- It holds the nut of a ball spline in a robot's telescopic shaft, and takes the blows at both ends of travel. The nut must not take them.
- Datum: the face of the sleeve that it is screwed to.
- Sleeve: bore 27, free to 66 below the face; six M4 on a 39 circle, flange 50 across.
- Nut: 23 × 65 with a key 3.5 × 3.5 × 20 at mid length, which stands 1.5 out. Its lower end is 48 below the face. Shaft 13.6.
- Lower buffer: ring 18 / 13, arrives from below.
- Upper buffer: ring 40 / 28, arrives from above. Fully pressed, it leaves 14 mm of depth in its bore.
- Each blow is 5 kN; torque is 47 N m.
- 200 a year.

Each buffer gets its own face. Below the nut a 3 mm web with a 14.5 eye meets the lower one; the blow lands 3.4 mm inside its root and bends it there with 5,000 × 3.4 / (π × 23 × 3² / 6) = 157 MPa. The upper one lands on a 50 mm flange, 4 thick and backed by the sleeve, with the M4 heads sunk flush.

The spigot is 26.96 across and 51 long. The nut's bore is 23.03, which leaves a wall of 2 mm. Above the flange a nose of 27 encloses the rest of the nut. It stands 13 high, so it fits inside the pressed upper buffer.

The key sits in a window milled through the wall, and the sleeve's bore keeps it from leaving. Its straight flank, 16.5 × 1.5 mm, sees about 157 MPa at 47 N m, which calls for 7075. The body is turned from both ends and anodised.

The model, in CadQuery:

```python
"""Nut housing. Unscrews from the sleeve with the whole ball spline. The web under the nut meets the lower buffer, and the flange the upper, so no blow goes through the nut. z runs up from the foot of the spigot; the sleeve's face is at z = 51."""

import cadquery as cq

CLEARANCE = {3: 3.4, 4: 4.5, 5: 5.5, 6: 6.6, 8: 9, 10: 11, 12: 13, 16: 17.5}
LEAD_IN = 0.5
SLEEVE_FROM = 478
SLEEVE_L = 93
HOUSING_D, HOUSING_PLAY, HOUSING_FROM, HOUSING_WEB, HOUSING_EYE, HOUSING_FLANGE_T = 27, 0.04, 520, 3, 14.5, 4
HOUSING_FLANGE_D, HOUSING_SCREWS_D, HOUSING_SCREWS = 50, 39, 6  # six M4 hold 75 N m by friction
NUT_D = 23
NUT_L = 65
KEY_W = 3.5
KEY_L = 20
KEYWAY_DEPTH = 2
HOUSING_SPIGOT = SLEEVE_FROM + SLEEVE_L - HOUSING_FROM
HOUSING_FACE, HOUSING_L = HOUSING_SPIGOT + HOUSING_FLANGE_T, HOUSING_WEB + NUT_L


def spin(points):
    """Revolves a half section, given as (diameter, z), about z."""
    section = cq.Workplane("XZ").polyline([(d / 2, z) for d, z in points]).close()
    return section.revolve(360, (0, 0), (0, 1))


NUT_SEAT_D, HOUSING_SPIGOT_D = NUT_D + 0.03, HOUSING_D - HOUSING_PLAY
HOUSING_FOOT = [(HOUSING_SPIGOT_D - 2 * LEAD_IN, 0), (HOUSING_SPIGOT_D, LEAD_IN), (HOUSING_SPIGOT_D, HOUSING_SPIGOT), (HOUSING_FLANGE_D, HOUSING_SPIGOT)]
HOUSING_NOSE = [(HOUSING_D - 2, HOUSING_L), (HOUSING_D, HOUSING_L - 3), (HOUSING_D, HOUSING_FACE), (HOUSING_FLANGE_D, HOUSING_FACE)]


def keyway(middle):
    """The outline of the spline nut's key, on the floor of its keyway; it faces +y."""
    floor = cq.Plane(origin=(0, NUT_D / 2 - KEYWAY_DEPTH, middle), xDir=(0, 0, 1), normal=(0, 1, 0))
    return cq.Workplane(floor).slot2D(KEY_L, KEY_W)


housing = (
    spin([(HOUSING_EYE, 0), *HOUSING_FOOT, *HOUSING_NOSE[::-1], (HOUSING_EYE, HOUSING_L)])
    .copyWorkplane(cq.Workplane("XY", origin=(0, 0, HOUSING_L)))
    .circle(NUT_SEAT_D / 2)
    .cutBlind(-NUT_L)
    .faces(">Z")
    .edges(cq.selectors.RadiusNthSelector(0))
    .chamfer(LEAD_IN)
    .cut(keyway(HOUSING_WEB + NUT_L / 2).extrude(HOUSING_D))
    .copyWorkplane(cq.Workplane("XY", origin=(0, 0, HOUSING_FACE)))
    .polarArray(HOUSING_SCREWS_D / 2, 0, 360, HOUSING_SCREWS)
    .cskHole(CLEARANCE[4], 2 * 1.12 * 4, 90, depth=HOUSING_FLANGE_T)
)

result = housing
```
